The left side of a wafer robot's lift needs an upright that holds a ball bush, 19 mm across and 55 long, for a 10 mm guide rod, and seats two 9 mm balance springs. From the rod's axis and the foot's top, with x toward the cylinder and y rearward, the foot has 4.5 mm holes at (0, ±22) and 3 mm dowels at (-9, ±14); the springs stand above those holes, 49 mm long when the lift plate is down at height 67; covers lie at y ±33.5, with screw holes at x -12.5, heights 9 and 48; and the cylinder's side, at x 18, has M3 socket screws at y -13.8, heights 21 and 32, and y 12.5, heights 12 and 45, to be undone with this part in place. A caught arm loads the bush with 8.5 N·m, tipping it forward; we need 300 a year.

The bush must stay upright under 8.5 N·m, with two springs beside it and the cylinder's screws still in reach.

- **Making:** milled from 6061-T6 and anodised black. At 300 a year a block needs no mould.
- **Bush:** it stands on a shoulder 8.5 mm above the foot, under a circlip groove. A 14 mm hole below lets the rod through.
- **Springs:** two 10 mm pockets, 48 deep, give the 49 mm length. Their floors stay 4.9 mm above the drilled ends of the M4 holes.
- **Foot joint:** the M4 threads are 44 mm apart. Tipping about the front edge pulls the rear screw with 8,500 / 55.5 = 153 N. One dowel enters a reamed hole, the other a slot pointing at it, which takes up the error in their distance.
- **Key holes:** four 3.4 mm holes run right across for a 2.5 mm key, and miss the bush's bore by at least 1.3 mm.
- **Covers:** two M3 threads in each of the front and rear faces.

The model, in OpenSCAD:

```openscad
// Left column.

$fn = 96;
eps = 0.01;

SIDES = [-1, 1];
PITCH = [[3, 0.5], [4, 0.7]];
CLEAR = 3.4;  // for M3
DOWEL_D = 3;
DOWEL_HOLE = 6;
DOWEL_SLOT = [4, 3.03];  // the second dowel of a pair slips into this slot
EDGE = 0.4;  // broken edges
FOOT_D = 67;
COLUMN_H = 66;
GUIDE_X = 34;
COLUMN_OUT = 16;
LEFT_COLUMN_IN = 14.5;
COLUMN_SCREW_Y = 22;
COLUMN_DOWEL = [9, 14];
BUSH_D = 19;  // LM10LUU ball bush, greased, with a wiper at each end
BUSH_L = 55;
BUSH_Z = 8.5;
GUIDE_CLEAR = 14;
CLIP_GROOVE = 1.1;
CLIP_SEAT = 20;
COVER_SCREWS = [for (z = [9, 48]) [-46.5, z]];
CYL_SCREWS = [[-13.8, 21], [-13.8, 32], [12.5, 12], [12.5, 45]];  // y and height of each
SPRING_Y = 22;
SPRING_POCKET = [10, 48];

// A round cutter of [diameter, depth] corners, going in along +z.
module sink(steps) {
    rotate_extrude()
        polygon([
            [0, -eps],
            [steps[0][0] / 2, -eps],
            for (p = steps) [p[0] / 2, p[1]]
        ]);
}

// A bore with a lead-in, for a bearing, a bush or a spigot.
module socket(d, depth) {
    sink([[d + 2 * EDGE, 0], [d, EDGE], [d, depth], [0, depth]]);
}

module drill(d, depth) {
    sink([[d, 0], [d, depth], [0, depth + 0.3 * d]]);
}

// A blind thread, drilled three pitches deeper.
module tap(m, depth) {
    pitch = lookup(m, PITCH);
    core = m - pitch;
    deep = depth + 3 * pitch;
    sink([[m, 0], [m, depth], [core, depth], [core, deep], [0, deep + 0.3 * core]]);
}

// For a pair of dowels: a reamed hole, and a slot that points at it and takes up the error in their distance.
module dowel_seats() {
    translate([-COLUMN_DOWEL[0], -COLUMN_DOWEL[1], 0])
        drill(DOWEL_D, DOWEL_HOLE);
    translate([-COLUMN_DOWEL[0], COLUMN_DOWEL[1], -eps])
        linear_extrude(DOWEL_HOLE + eps)
            hull()
                for (s = SIDES)
                    translate([0, s * (DOWEL_SLOT[0] - DOWEL_SLOT[1]) / 2])
                        circle(d = DOWEL_SLOT[1]);
}

// The column's block, with its upright edges broken.
module body() {
    width = COLUMN_OUT + LEFT_COLUMN_IN;
    translate([-COLUMN_OUT, -FOOT_D / 2, 0])
        linear_extrude(COLUMN_H)
            hull() {
                translate([EDGE, 0]) square([width - 2 * EDGE, FOOT_D]);
                translate([0, EDGE]) square([width, FOOT_D - 2 * EDGE]);
            }
}

// The seat of the ball bush, with the groove of its clip.
module bush_seat() {
    translate([0, 0, -eps])
        cylinder(d = GUIDE_CLEAR, h = BUSH_Z + 2 * eps);
    translate([0, 0, COLUMN_H])
        rotate([180, 0, 0])
            socket(BUSH_D, COLUMN_H - BUSH_Z);
    translate([0, 0, BUSH_Z + BUSH_L])
        cylinder(d = CLIP_SEAT, h = CLIP_GROOVE);
}

difference() {
    body();
    bush_seat();
    dowel_seats();

    for (s = SIDES) {
        translate([0, s * COLUMN_SCREW_Y, 0])
            tap(4, 10);
        for (p = COVER_SCREWS)
            translate([p[0] + GUIDE_X, s * FOOT_D / 2, p[1]])
                rotate([s * 90, 0, 0])
                    tap(3, 6);
        translate([0, s * SPRING_Y, COLUMN_H])
            rotate([180, 0, 0])
                socket(SPRING_POCKET[0], SPRING_POCKET[1]);
    }

    // a key reaches the cylinder's screws
    for (p = CYL_SCREWS)
        translate([-COLUMN_OUT - eps, p[0], p[1]])
            rotate([0, 90, 0])
                cylinder(d = CLEAR, h = COLUMN_OUT + LEFT_COLUMN_IN + 2 * eps);
}
```
